The power lead of a servo motor, 6.5 mm thick, enters through the flat top of its frame. We need the cap that turns, clamps and seals it there, to IP55.

Zero is the frame's surface, at the middle of a rubber gasket 20 mm wide and 16 mm long; forward is positive, sizes in mm. The gasket is 1.5 thick and should be squeezed to 1.2. The lead runs forward with its axis 5.6 up. At the front edge a rubber boot surrounds it, 3 long with a wall of 1.3, to be squeezed to 1.0. Its sides lean 3°. A rubber saddle supports the lead from below at 3.5.

The cores turn down through a window centred at -4. Two M2 threads run right through the frame's wall, 4.8 thick there, into the motor; they lie 13 apart at 1; the gasket has 4.2 holes round them. The frame ends at -8.5, and the cap may rise 15. Hands may pull on the lead. 3,000 a year.

The screws must set the rubber's squeeze, not the fitter's hand. So a 4 mm foot round each screw stands 1.2 mm below the cap's underside and lands on the frame. Hard PBT-GF30 V0 suits a small cap with live cores inside, and it moulds in one piece.

The cap covers the gasket, 20 × 16 mm, and rises 11.5 mm above the frame under a gabled roof. Its walls are 1.6 mm. The front is 3 mm thick, as long as the boot, with a notch that leaves the boot 1.0 mm of wall. The notch's sides lean 3 degrees, so screwing the cap down wedges the boot shut round the lead.

Against a pull, a rib 1 mm wide hangs from the roof over the saddle and bites 0.6 mm into the sheath. The screw heads sit in 4.2 mm wells, with their seats 6.5 mm above the frame. A 10 mm screw then enters the frame by 3.5 mm. The threads open into the motor and the wells can fill with water, so both screws go in with threadlocker, which seals the threads too.

The part in FreeCAD (millimetres):

```python
"""Power outlet. z = 0 is the cap's underside, 1.2 above the frame's surface; y points forward."""

import math
import FreeCAD as App
import Part
from FreeCAD import Vector

CLEAR = {2: 2.4, 2.5: 2.9, 3: 3.4, 4: 4.5, 5: 5.5, 6: 6.6, 8: 9.0}
DRAFT = 1
POWER_LEAD = 6.5
OUTLET_L = 16
OUTLET_W = 20
OUTLET_H = 10.3
OUTLET_EAVES = 7.8
OUTLET_RIDGE = 8
OUTLET_WALL, OUTLET_NECK, OUTLET_LEAD_H = 1.6, 3, 4.4
GROMMET_SQUEEZED = 1.2
BOOT_SQUEEZED = 1
BOOT_LEAN = 3
GRIP_Y = 3.5
GRIP_BITE = 0.6
GRIP_RIB = 1
OUTLET_SCREW = 2
OUTLET_SPAN = 13
OUTLET_SEAT = 5.3
OUTLET_SINK_D = 4.2
OUTLET_SCREW_Y = 1
OUTLET_FOOT = 4  # one round each screw stands on the frame, and sets the rubber's squeeze


def rounded_wire(centres, r, start):
    """Equal arcs round the centres, anticlockwise from the start angle, joined by lines."""
    turn = 360 / len(centres)
    arcs = [Part.makeCircle(r, c, Vector(0, 0, 1), start + i * turn, start + (i + 1) * turn)
            for i, c in enumerate(centres)]
    edges = []
    for arc, following in zip(arcs, arcs[1:] + arcs[:1]):
        edges += [arc, Part.makeLine(arc.Vertexes[-1].Point, following.Vertexes[0].Point)]
    return Part.Wire(edges)


def rounded_block(centres, r, start, taper):
    """A rounded block of the outlet's height; a positive taper narrows it upwards."""
    top_r = r - OUTLET_H * math.tan(math.radians(taper))
    top = [c + Vector(0, 0, OUTLET_H) for c in centres]
    return Part.makeLoft([rounded_wire(centres, r, start), rounded_wire(top, top_r, start)], True, True)


def outlet_hood(inset=0.0):
    """The power outlet's gabled block, with y forward; inset by a wall, it is the room inside."""
    half, lean = OUTLET_W / 2 - inset, math.tan(math.radians(DRAFT))
    eaves, top = OUTLET_EAVES - inset, OUTLET_H - inset
    front = OUTLET_L / 2 - (OUTLET_NECK if inset else 0)
    back = inset - OUTLET_L / 2

    points = [(-half, 0), (half, 0), (half - eaves * lean, eaves), (OUTLET_RIDGE / 2, top),
              (-OUTLET_RIDGE / 2, top), (eaves * lean - half, eaves), (-half, 0)]
    gable = Part.Face(Part.makePolygon([Vector(x, -OUTLET_L, z) for x, z in points]))
    hood = gable.extrude(Vector(0, 2 * OUTLET_L, 0))
    # the eaves and the ridge run along y, so their centres are at y = 0
    hood = hood.makeFillet(1.5, [e for e in hood.Edges
                                 if abs(e.CenterOfMass.y) < 0.01 and e.CenterOfMass.z > 0.01])

    r = 1
    x = half + 0.01 - r
    centres = [Vector(x, front - r, 0), Vector(-x, front - r, 0),
               Vector(-x, back + r, 0), Vector(x, back + r, 0)]
    return hood.common(rounded_block(centres, r, 0, DRAFT))


def lead_arch(wall):
    """The boot round the power lead, or its notch, drawn on the outlet's front face."""
    half = POWER_LEAD / 2 + wall
    foot = half + OUTLET_LEAD_H * math.tan(math.radians(BOOT_LEAN))
    y = OUTLET_L / 2
    right, left = Vector(half, y, OUTLET_LEAD_H), Vector(-half, y, OUTLET_LEAD_H)
    arc = Part.Arc(right, Vector(0, y, OUTLET_LEAD_H + half), left).toShape()
    sides = Part.makePolygon([left, Vector(-foot, y, 0), Vector(foot, y, 0), right])
    return Part.Face(Part.Wire([arc] + sides.Edges))


def grip_outline(z, grow=0.0):
    x, y = OUTLET_SPAN / 2 + grow, GRIP_RIB / 2 + grow
    return Part.makePolygon([Vector(-x, GRIP_Y - y, z), Vector(x, GRIP_Y - y, z),
                             Vector(x, GRIP_Y + y, z), Vector(-x, GRIP_Y + y, z),
                             Vector(-x, GRIP_Y - y, z)])


def outlet_room():
    room = outlet_hood(OUTLET_WALL)
    room = room.fuse(lead_arch(BOOT_SQUEEZED).extrude(Vector(0, -(OUTLET_NECK + 0.5), 0))).removeSplitter()

    for side in (-1, 1):
        x = side * (OUTLET_SPAN / 2 + OUTLET_WALL)
        centres = [Vector(x + OUTLET_WALL, OUTLET_SCREW_Y, 0), Vector(x - OUTLET_WALL, OUTLET_SCREW_Y, 0)]
        room = room.cut(rounded_block(centres, (OUTLET_SINK_D + 1.6) / 2, -90, -DRAFT))

    z = OUTLET_LEAD_H + POWER_LEAD / 2 - GRIP_BITE
    grow = OUTLET_H * math.tan(math.radians(DRAFT))
    rib = Part.makeLoft([grip_outline(z), grip_outline(z + OUTLET_H, grow)], True, True)
    return room.cut(rib).removeSplitter()


outlet = outlet_hood().cut(outlet_room())
screws = [Vector(side * OUTLET_SPAN / 2, OUTLET_SCREW_Y, 0) for side in (-1, 1)]

foot_end = OUTLET_FOOT / 2 - GROMMET_SQUEEZED * math.tan(math.radians(DRAFT))
feet = [Part.makeCone(OUTLET_FOOT / 2, foot_end, GROMMET_SQUEEZED, p, Vector(0, 0, -1)) for p in screws]
outlet = outlet.multiFuse(feet).removeSplitter()

for p in screws:
    seat = p + Vector(0, 0, OUTLET_SEAT)
    outlet = outlet.cut(Part.makeCylinder(CLEAR[OUTLET_SCREW] / 2, OUTLET_SEAT + GROMMET_SQUEEZED,
                                          seat, Vector(0, 0, -1)))
    outlet = outlet.cut(Part.makeCone(OUTLET_SINK_D / 2, OUTLET_SINK_D / 2 + 0.1, OUTLET_H - OUTLET_SEAT, seat))

result = outlet.removeSplitter()
Part.show(result)
```
